Datum: the floor under a work plate's centre, x across, y rearward, z up. This welding-cell stand carries the tilt drive, whose axis lies at z 404: a 222 mm flange seating at y 222, a 183.8 mm hub behind, sixteen M8 and a 6 mm dowel (at 146.25°) on 204 mm, with 1,500 Nm at peak and 150 kg hung up to 320 mm ahead. It stands on M12 feet (x ±70, y 15 and 190) with M12 anchors midway between them, fits between x ±139, where the tilted plate passes, and holds a zeroing block at x 120 (two M6 at y 150, two 6 mm dowels at y 166, z 289 and 317), a cable clamp at x −120 (two M5, 34 mm apart at −30° about y 180, z 245), an 18 mm pin holder (x 67, z 178), a 40 mm grommet (x −87, z 294) and an M8 earth screw (x 80, z 130); 60 a year.

Sixty a year do not pay for a casting pattern, so rear wall, base and side walls are laser-cut from one 10 mm plate, folded, and welded along the side walls' lower edges. The side walls stiffen the rear wall against the load hung ahead of it, which bends it forward; the drive's torque acts in the wall's own plane, where it is stiff already. Their outer faces at x ±130 leave 9 mm to the upright plate, and the M6 holes are countersunk to keep that gap.

An inside bend radius of 8 mm leaves 224 mm of flat wall for the 223 mm seat. Structural plate such as S235 can crack at so tight a fold, so the plate is S315MC, a cold-forming steel, from a mill that allows a radius of 0.8 times the thickness. The seat is milled 2 mm deep after welding, so it is true even if a fold is 1° out. The index block's dowel holes are set out from this finished bore and stop 6.5 mm into the wall.

The near wall runs forward in a low toe. The far wall stops at y 137.5, because its toe would strike the press brake's ram at the second fold; that toe is welded on.

The model, in build123d:

```python
"""Pedestal. Rear wall, base and side walls, folded from one plate; the side walls' lower edges stay square, and are fillet-welded to the base."""

from math import cos, radians, sin
from types import SimpleNamespace
from build123d import *

TILT_Z = 404                    # tilt axis above the floor
TILT_MOTOR_Y = 346              # flange face of the tilt motor
LEAD_IN = 0.5                   # chamfer at bores and spigots
EDGE_BREAK = 0.3                # on the cut edges, by hand, since the pedestal is too large to tumble
SKIM = 2                        # taken off a welded plate where a drive seats; it cleans up a fold that is 1 degree out
CLEARANCE = {3: 3.4, 5: 5.5, 6: 6.6, 8: 9.0, 10: 11.0}
SUNK_HEAD_D = 13.44             # ISO 10642 M6
SMALL_DOWEL_D = 6
MODULE = 1
PINION_TEETH = 18
RING_PINS = 40
FLANGE_Z = 151                  # motor side of the case flange
MAIN_BEARING_Z = 144
MAIN_BEARING_SECTION = 13
OUTPUT_SCREWS = 5               # in each of two arcs, M10
FLANGE_BOLTS = 16               # M8
CLOCK_GAP = 6
OUTLET_D = 4
CRANK_BEARING_W = 10


def reducer_size(**size):
    """One frame size of the reducer, with what follows from its catalogue sizes."""
    r = SimpleNamespace(**size)
    r.crank_r = MODULE * (PINION_TEETH + r.spur_teeth) / 2
    r.ratio = 1 + RING_PINS * r.spur_teeth / PINION_TEETH
    r.bearing_d = r.pin_circle + 16
    r.journal_d = r.bearing_d - 2 * MAIN_BEARING_SECTION
    r.pins_from = MAIN_BEARING_Z + r.bearing_w
    r.pins_to = r.pins_from + 2 * r.disc_t + 2
    r.disc_z = (r.pins_from + 0.5, r.pins_to - 0.5 - r.disc_t)
    r.seal_z = r.pins_to + r.bearing_w + OUTLET_D
    r.flange_top = FLANGE_Z + r.flange_t
    r.crank_bearing_z = (r.pins_from - CRANK_BEARING_W, r.pins_to)
    r.bolts = [(r.bolt_circle / 2, 360 * k / FLANGE_BOLTS) for k in range(FLANGE_BOLTS)]
    r.gaps = [(radius, angle + 180 / FLANGE_BOLTS) for radius, angle in r.bolts]
    r.screws = [(r.screw_circle / 2, arc + r.screw_step * (k - OUTPUT_SCREWS // 2)) for arc in (0, 180) for k in range(OUTPUT_SCREWS)]
    return r


TILT = reducer_size(flange_d=222, flange_t=15, bolt_circle=204, spigot_d=188, output_z=220, output_d=156, pilot_d=55,
                    screw_circle=136, screw_step=20, dowel_r=45, clock=-60, spur_teeth=72, pin_circle=154, bearing_w=14, disc_t=11,
                    ring_t=27, hub_d=184, gear_room_d=170, inlet_gap=12, stop_gaps=(7, 8))
PLATE = 10
BEND_R = 8                      # too tight for structural plate, and the most that leaves the tilt drive a flat seat
WALL_Y = TILT_MOTOR_Y - FLANGE_Z + TILT.ring_t - SKIM
WALL_TOP, WALL_CORNER_R = 526, 45
INNER_X = 120                   # inner faces of the side walls
BASE_Z = 28
BASE_TOP = BASE_Z + PLATE
BASE_WIDE, BASE_FRONT, BASE_CORNER_R, EDGE_R = 273, -20, 25, 6
SIDE_FRONT, SIDE_TOP, SIDE_BEVEL = 137.5, 424, 40
KNEE_Y, KNEE_Z = 95, 127
TOE_FRONT, TOE_TOP, TOE_BEVEL = -8, 89, 21
RELIEF_Y, RELIEF_Z, RELIEF_BEVEL = 198, 59, (8, 12)
WELD_GAP = 0.5                  # under the folded side walls; fillet welds close it, but no bead is drawn
FOOT_X, FOOT_Y, FOOT_HOLE_D, ANCHOR_D = 70, (15, 190), 13, 14
FEET = [(side * FOOT_X, y) for y in FOOT_Y for side in (-1, 1)]
ANCHORS = [(0, y) for y in FOOT_Y] + [(side * FOOT_X, sum(FOOT_Y) / 2) for side in (-1, 1)]
TAB_BUSH = (97, 303)
BLOCK_SCREW_Y, BLOCK_SCREW_PITCH = 150, 28
BLOCK_DOWEL_Y = 166
WALL_DOWEL_DEPTH = 6.5
PARK = (67, 178)                # where the pin rests in the rear wall
HOLDER_HOLE_D = 18.5
CLAMP_SCREW_PITCH = 34
WALL_CLAMP, WALL_CLAMP_TURN = (180, 245), -30          # (y, z) inside the far side wall
GROMMET_AT = (-87, 294)
GROMMET_HOLE_D = 40
EARTH_AT = (80, 130)            # M8 bonding screw in the rear wall; the lug goes between its two washers
DOWNWARD = (Align.CENTER, Align.CENTER, Align.MAX)


def polar(radius, angle):
    return radius * cos(radians(angle)), radius * sin(radians(angle))


def on_circle(diameter, count, start=0):
    return [polar(diameter / 2, start + 360 * k / count) for k in range(count)]


def bolt_holes(size):
    return [polar(*bolt) for bolt in size.bolts]


def gap_holes(size, *gaps):
    return [polar(*size.gaps[k]) for k in gaps]


def clamp_holes(centre, turn):
    return [(centre[0] + u, centre[1] + v) for u, v in on_circle(CLAMP_SCREW_PITCH, 2, turn)]


def outline(corners):
    """A flat outline from corners (x, y) or (x, y, radius)."""
    with BuildSketch() as sketch:
        Polygon(*[corner[:2] for corner in corners], align=None)
        for x, y, radius in (corner for corner in corners if len(corner) == 3):
            fillet(sketch.vertices().sort_by_distance((x, y, 0))[0], radius)
    return sketch.sketch


def bore(d, depth):
    """Cuts a round hole of that depth at each current location."""
    Cylinder(d / 2, depth, align=DOWNWARD, mode=Mode.SUBTRACT)


def lead_in(d, size=LEAD_IN):
    """Chamfers the mouth of a hole at each current location."""
    Cone(d / 2 - size, d / 2 + size, 2 * size, align=DOWNWARD, mode=Mode.SUBTRACT)


def facing(origin, normal, x_dir=(1, 0, 0)):
    return Location(Plane(origin=origin, x_dir=x_dir, z_dir=normal))


def underside(z):
    """A face at that height that looks down; patterns on it are mirrored in y."""
    return facing((0, 0, z), (0, 0, -1))


FLAT_X = INNER_X - BEND_R       # where the rear wall's flat ends and the bends begin
FLAT_Y = WALL_Y - BEND_R
FLAT_Z = BASE_TOP + BEND_R
BEND_LAP = 1                    # a bend runs on past the broken edge of each flat that it joins
WALL_FRONT = facing((0, WALL_Y, 0), (0, -1, 0))        # patterns on it are given as (x, z)
WALL_CORNERS = [(-FLAT_X, FLAT_Z), (FLAT_X, FLAT_Z), (FLAT_X, WALL_TOP, WALL_CORNER_R), (-FLAT_X, WALL_TOP, WALL_CORNER_R)]
BASE_CORNERS = [(-BASE_WIDE / 2, FLAT_Y, EDGE_R), (-BASE_WIDE / 2, BASE_FRONT, BASE_CORNER_R),
                (BASE_WIDE / 2, BASE_FRONT, BASE_CORNER_R), (BASE_WIDE / 2, FLAT_Y, EDGE_R)]
TOE_NOSE = [(KNEE_Y, TOE_TOP, EDGE_R), (TOE_FRONT + TOE_BEVEL, TOE_TOP, EDGE_R), (TOE_FRONT, TOE_TOP - TOE_BEVEL, EDGE_R)]
WALL_CLAMP_HOLES = clamp_holes(WALL_CLAMP, WALL_CLAMP_TURN)
BLOCK_SCREWS, BLOCK_DOWELS = [[(y, TAB_BUSH[1] + side * BLOCK_SCREW_PITCH / 2) for side in (-1, 1)] for y in (BLOCK_SCREW_Y, BLOCK_DOWEL_Y)]


def side_corners(with_toe):
    """A side wall as (y, z), from the top of its bend round to the bottom of it."""
    foot = BASE_TOP + WELD_GAP
    front = [(SIDE_FRONT, KNEE_Z, EDGE_R), *TOE_NOSE, (TOE_FRONT, foot)] if with_toe else [(SIDE_FRONT, foot)]
    return [(FLAT_Y, SIDE_TOP), (SIDE_FRONT + SIDE_BEVEL, SIDE_TOP, EDGE_R), (SIDE_FRONT, SIDE_TOP - SIDE_BEVEL, EDGE_R),
            *front, (RELIEF_Y, foot), (RELIEF_Y, RELIEF_Z - RELIEF_BEVEL[1]), (RELIEF_Y + RELIEF_BEVEL[0], RELIEF_Z), (FLAT_Y, RELIEF_Z)]


def side_face(side, y, z):
    """A place on the outer face of the near (1) or far (-1) side wall."""
    return facing((side * (INNER_X + PLATE), y, z), (side, 0, 0), (0, 1, 0))


def inside_near_wall(y, z):
    return facing((INNER_X, y, z), (-1, 0, 0), (0, 1, 0))


def bend_section(centre, quadrant):
    """A quarter ring about centre, in the quadrant that the two signs give; both ends run on into their plates."""
    inner, outer = BEND_R, BEND_R + PLATE
    corners = [(outer, -BEND_LAP), (outer, outer, outer), (-BEND_LAP, outer), (-BEND_LAP, inner), (inner, inner, inner), (inner, -BEND_LAP)]
    return outline([(centre[0] + quadrant[0] * u, centre[1] + quadrant[1] * v, *radius) for u, v, *radius in corners])


def deburred(section, length, direction, above=0):
    """A flat or a bend of a folded plate, with its cut edges above that height broken."""
    with BuildPart() as plate:
        extrude(section, length, dir=direction)
        first, *_, last = plate.faces().sort_by(Axis((0, 0, 0), direction))
        chamfer([edge for edge in first.edges() + last.edges() if edge.center().Z > above], EDGE_BREAK)
    return plate.part


with BuildPart() as pedestal:
    add(deburred(WALL_FRONT * outline(WALL_CORNERS), PLATE, (0, 1, 0)))
    add(deburred(Plane.YZ.offset(-FLAT_X) * bend_section((FLAT_Y, FLAT_Z), (1, -1)), 2 * FLAT_X, (1, 0, 0)))
    add(deburred(Plane.XY.offset(BASE_Z) * outline(BASE_CORNERS), PLATE, (0, 0, 1)))
    for side in (1, -1):
        add(deburred(Plane.XY.offset(RELIEF_Z) * bend_section((side * FLAT_X, FLAT_Y), (side, 1)), SIDE_TOP - RELIEF_Z, (0, 0, 1)))
        # The far toe would strike the brake's ram at the second fold, so it is welded on
        add(deburred(Plane.YZ.offset(side * INNER_X) * outline(side_corners(side > 0)), PLATE, (side, 0, 0), above=FLAT_Z))
    # Feet and anchors
    with Locations([(x, y, BASE_TOP) for x, y in FEET]):
        bore(FOOT_HOLE_D, PLATE)
    with Locations([(x, y, BASE_TOP) for x, y in ANCHORS]):
        bore(ANCHOR_D, PLATE)
        with Locations(underside(-PLATE), Location()):
            lead_in(ANCHOR_D, EDGE_BREAK)
    # Seat of the tilt drive
    with Locations(WALL_FRONT * Pos(0, TILT_Z)):
        bore(TILT.flange_d + 1, SKIM)
        bore(TILT.hub_d, PLATE)
        with Locations((0, 0, -SKIM)):
            lead_in(TILT.hub_d)
        with Locations(bolt_holes(TILT)):
            bore(CLEARANCE[8], PLATE)
        with Locations(gap_holes(TILT, CLOCK_GAP)):
            bore(SMALL_DOWEL_D, PLATE)
    # Pin holder, cable grommet and earth point
    with Locations(WALL_FRONT):
        with Locations(PARK):
            bore(HOLDER_HOLE_D, PLATE)
        with Locations(GROMMET_AT):
            bore(GROMMET_HOLE_D, PLATE)
        with Locations(EARTH_AT):
            bore(8, PLATE)
    # Index block screws
    with Locations([side_face(1, y, z) for y, z in BLOCK_SCREWS]):
        CounterSinkHole(CLEARANCE[6] / 2, SUNK_HEAD_D / 2, PLATE, 90)
    # Its dowels, set out from the tilt drive's finished bore
    with Locations([inside_near_wall(y, z) for y, z in BLOCK_DOWELS]):
        bore(SMALL_DOWEL_D, WALL_DOWEL_DEPTH)
    # Cable clamp
    with Locations([side_face(-1, y, z) for y, z in WALL_CLAMP_HOLES]):
        bore(5, PLATE)
        lead_in(5, EDGE_BREAK)

result = pedestal.part
```
